The index, middle and ring fingers of a robot hand each end in this curved segment, which presses keys and grips objects. Its pivot is the origin, with x toward the tip, y along the pins and z out of the finger's back.

It turns on a 2.98 mm pin in a fork whose slot is 7 mm wide, centred on y = 0. The fork's cheeks are rounded to a 5.2 mm radius about that pin, and the segment's body must clear them as it curls. In that slot a coupling link from y = 2.1 to 3.3 mm pulls on a 2 mm pin at x = 1.91, z = -3.74, to curl the segment. The tip should lie 44 mm from the pivot and carry 8 N there. A soft rubber pad is bonded under the tip. Fingertips stand about 23 mm apart, so neighbours need room to pass. Production is 3,000 a year.

A fingertip has no flat sides to clamp or mill from, so I cast it in A356 by the lost-wax method and ream only the two pin holes.

The body is 12 mm wide at the joint and 13.6 mm near the tip, which leaves over 8 mm to the next finger. It curves down toward the palm, so the tip meets a key first. A flat on the underside, tilted 17°, seats the pad; another on the back forms the nail.

At the root a tongue from y = -3.3 to 1.9 fills the fork's slot beside the link, with 0.2 mm of air on each side. The pivot hole is reamed to 3.02 mm, to turn. The link pin's hole is 1.98 mm, for a press fit. With 8 N at 44 mm the link pulls about 350 / 3.3 = 106 N. The 1.2 mm of metal round its pin, 5.2 mm wide, shears at roughly 106 / 12.5 = 8.5 MPa. Shallow slots mark the sides and the joint's back.

The part in build123d (millimetres):

```python
"""Outer segment long."""

import functools
import math
from bisect import bisect
from build123d import *

PHALANGES = {"long": (37, 44), "short": (29, 36)}
LUG = (-3.3, 1.9)
COUPLER = 4.2
TIP_PIN_ANGLE = -63


def polar(r, angle):
    return r * math.cos(math.radians(angle)), r * math.sin(math.radians(angle))


def circle_of(d, count, start=0.0):
    """Places on a bolt circle; start counts in steps."""
    return [polar(d / 2, (k + start) * 360 / count) for k in range(count)]


def chamfered(outline):
    """An outline (r, z) whose corners with a third number are chamfered by it."""
    out = []
    for before, corner, after in zip(outline[-1:] + outline, outline, outline[1:] + outline[:1]):
        for other in (before, after) if len(corner) > 2 else ():
            out.append(tuple(c + (o - c) * corner[2] / math.dist(corner[:2], other[:2]) for c, o in zip(corner[:2], other)))
        if len(corner) == 2:
            out.append(corner)
    return out


def turned(outline):
    with BuildPart() as part:
        with BuildSketch(Plane.XZ):
            Polygon(*chamfered(outline), align=None)
        revolve(axis=Axis.Z)
    return part.part


def hole(at, along, d, depth, **more):
    """more: countersink, ream, or angle=180 for a flat floor."""
    return dict(at=tuple(at), along=tuple(along), d=d, depth=depth, **more)


def reamed(at, along, d, depth):
    return hole(at, along, round(d - 0.2, 1), depth, ream=d)


def drilled(holes):
    """What the drills, taps and reamers take away."""
    tools = []
    for h in holes:
        r, depth = h.get("ream", h["d"]) / 2, h["depth"]
        tip = 0 if h.get("angle") == 180 else 0.6 * r
        mouth = [(r, 0)]
        if "tap" in h:
            mouth = [(h["tap"] / 2, 0), (h["tap"] / 2, h["tap_depth"]), (r, h["tap_depth"])]
        if "countersink" in h:
            mouth = [(h["countersink"] / 2, 0), (r, h["countersink"] / 2 - r)]
        tools.append(Plane(h["at"], z_dir=h["along"]) * turned([(0, 0), *mouth, (r, depth), (0, depth + tip)]))
    return tools


def across(sketch, y0, y1):
    """A side view (x, z) extruded from y0 to y1."""
    with BuildPart() as part:
        extrude(Plane.XZ.offset(-y1) * sketch, y1 - y0, dir=(0, -1, 0))
    return part.part


def between(rows, x):
    """The row at x, on a smooth curve through the rows."""
    k = min(max(bisect([r[0] for r in rows], x) - 1, 0), len(rows) - 2)
    before, a, b, after = rows[max(k - 1, 0)], rows[k], rows[k + 1], rows[min(k + 2, len(rows) - 1)]
    h = b[0] - a[0]
    t = min((x - a[0]) / h, 1)
    return [q + (r - q) * t * t * (3 - 2 * t) + h * t * (1 - t) * ((1 - t) * (r - p) / (b[0] - before[0]) - t * (s - q) / (after[0] - a[0]))
            for p, q, r, s in zip(before[1:], a[1:], b[1:], after[1:])]


def lofted(lines):
    """A solid lofted all round through lines that run from one flat end to the other; the rails lie closer at the loft's seam, to keep it fair."""
    count, closer = len(lines), [0.1, 0.35, 0.75, 1.3, 2.05]
    hoops = [Edge.make_spline([Vector(*p) for p in hoop[2:] + hoop[:2]], periodic=True, parameters=list(range(count + 1))).geom_adaptor() for hoop in zip(*lines)]
    rails = [Wire([Edge.make_spline([Vector(hoop.Value(t)) for hoop in hoops], parameters=list(range(len(hoops))))])
             for t in [0, *closer, *range(3, count - 2), *(count - t for t in closer[::-1])]]
    side = Shell.make_loft(rails + rails[:1]).face()
    return Solid(Shell([side, *(Face(Wire([e])) for e in side.edges() if e.is_closed)]))


def limb(rows, along=16, around=24):
    """A solid along x through rows (x, y0, y1, z0, z1, fullness)."""
    cuts = []
    for k in range(along + 1):
        x = rows[0][0] + (rows[-1][0] - rows[0][0]) * math.sin(1.45 * k / along) / math.sin(1.45)
        y0, y1, z0, z1, n = between(rows, x)
        rim = [(c, s, (abs(c) ** n + abs(s) ** n) ** (-1 / n)) for c, s in circle_of(2, around)]
        cuts.append([(x, (y0 + y1 + (y1 - y0) * c * f) / 2, (z0 + z1 + (z1 - z0) * s * f) / 2) for c, s, f in rim])
    return lofted(list(zip(*cuts)))


TIP_PIN = polar(COUPLER, TIP_PIN_ANGLE)
CHEEK_R = 5.2


def pin_hole(at, d, y0=LUG[0], y1=LUG[1]):
    return reamed((at[0], y0, at[1]), (0, 1, 0), d, y1 - y0 + 1)


@functools.cache
def fingertip(size):
    length = PHALANGES[size][1]
    return limb([(CHEEK_R + 0.4, -6, 6, -5.3, 5.8, 3.2), (length - 22, -6.4, 6.4, -4.4, 6.6, 3), (length - 12, -6.8, 6.8, -7, 4.6, 2.8),
                 (length - 5, -6.4, 6.4, -9.2, 0.8, 2.6), (length - 1.5, -4.6, 4.6, -9.2, -2.4, 2.3), (length, -2.2, 2.2, -7.9, -5, 2)])


def pad_seat(size):
    """Where the tip pad lies: its flat back is this place's z = 0."""
    return Pos(PHALANGES[size][1] - 18, 0, -2.6) * Rot(0, 17, 0)


def nail(size):
    """The flat on the back of a fingertip."""
    return Pos(PHALANGES[size][1] - 10, 0, 3.4) * Rot(0, 36, 0) * Rot(180, 0, 0)


def pad_block():
    with BuildPart() as part:
        Box(30, 20, 10, align=(Align.MIN, Align.CENTER, Align.MAX))
    return part.part


def distal_body(size):
    with BuildSketch() as tongue:
        Circle(CHEEK_R)
        SlotCenterPoint((TIP_PIN[0] / 2, TIP_PIN[1] / 2), TIP_PIN, 4.4)
        with Locations((4, 0.4)):
            Rectangle(8, 9)
    with BuildSketch() as slots:
        with Locations((8.2, 0.6), (11.6, 0.6)):
            SlotOverall(6.5, 1.7, rotation=100)
    with BuildPart() as part:
        add([fingertip(size), across(tongue.sketch, *LUG)])
        add([across(slots.sketch, -8, -4.6), across(slots.sketch, 4.6, 8), pad_seat(size) * pad_block(), nail(size) * pad_block()], mode=Mode.SUBTRACT)
    return part.part


def distal_holes():
    return [pin_hole((0, 0), 3.02), pin_hole(TIP_PIN, 1.98)]


SLITS, SLIT_WIDTH, SLIT_FLOOR, SLIT_ENDS = (-1.7, 0.3), 1, 4.2, (-5, 3)  # in the back of the middle joint
size = "long"

with BuildPart() as part:
    add(distal_body(size))
    with BuildSketch(Plane.XY.offset(SLIT_FLOOR)):
        for y in SLITS:
            SlotCenterPoint((sum(SLIT_ENDS) / 2, y), (SLIT_ENDS[1], y), SLIT_WIDTH)
    extrude(amount=3, mode=Mode.SUBTRACT)
    add(drilled(distal_holes()), mode=Mode.SUBTRACT)

result = part.part
```
